- Side guide for cover film 0.1 mm thick, which slides over a fixed rod; one stands at each edge of the film.
- The rod is 5.92 mm in diameter. The collar slides along it by hand and must stay where it is set, 0.1 mm from the film's edge.
- Distances from the plate that holds the rod: the widest film ends at 161.8 mm, the rod at 168 mm.
- A sheet cover lies 8.5 mm below the rod's axis.
- A fixed pin 5 mm in diameter runs parallel to the rod, its axis 7.8 mm lower and 4 mm to the side.
- Side force: a fraction of the film's 1 N tension, but the edge rubs whenever the machine runs.
- Set again at every change of film width.
- 300 a year.

The rod leaves 6.2 mm beyond the widest film, so the collar is 6 mm long and still keeps its 0.1 mm play.

Its outside is 11 mm. That gives the film's edge a flat wall 2.1 mm high and leaves 3 mm above the cover, but only 0.8 mm to the pin: the axes are 8.8 mm apart, and the two radii take 8 mm. The bore is 6 mm, reamed, so the collar slides on the 5.92 mm rod with little tilt and its face stays square to the film.

An M3 set screw in the middle of its length clamps it at any place. It faces up, away from the pin. The wall gives the screw 2.5 mm of thread, enough for so light a side force.

Stainless 303 is turned from 12 mm bar and cross-drilled. A film edge would in time cut a groove in plastic; steel resists that better.

CAD program (build123d, mm):

```python
"""Film collar."""

from functools import cache
from build123d import *

RIGHT = (1, 0, 0)
CUT = Mode.SUBTRACT
FILM_ROD_D = 6
FILM_COLLAR_D = 11
FILM_COLLAR_L = 6


def peg(places, way, d, length, mode=Mode.ADD):
    with Locations(*[Plane(p, z_dir=way).location for p in places]):
        Cylinder(d / 2, length, align=(Align.CENTER, Align.CENTER, Align.MIN), mode=mode)


def drill(places, way, d, depth):
    peg(places, way, d, depth, CUT)


def turn(steps, bore=0, edge=0.4, lead=0):
    """A turned body about z from (diameter, from, to) steps; its two ends are chamfered by edge, and its bore by lead."""
    rim = [(d / 2, z) for d, a, b in steps for z in (a, b)]
    (r0, z0), (r1, z1) = rim[0], rim[-1]
    if edge:
        rim = [(r0 - edge, z0), (r0, z0 + edge), *rim[1:-1], (r1, z1 - edge), (r1 - edge, z1)]
    hole = [(bore / 2 + lead, z1), (bore / 2, z1 - lead), (bore / 2, z0 + lead), (bore / 2 + lead, z0)] if lead else [(bore / 2, z1), (bore / 2, z0)]
    revolve(Face(Wire.make_polygon([(r, 0, z) for r, z in rim + hole])), Axis.Z)


@cache
def make_film_collar():
    with BuildPart() as collar:
        turn([(FILM_COLLAR_D, 0, FILM_COLLAR_L)], FILM_ROD_D)
        drill([(0, 0, FILM_COLLAR_L / 2)], RIGHT, 3, FILM_COLLAR_D / 2)
    return collar.part


result = make_film_collar()
```
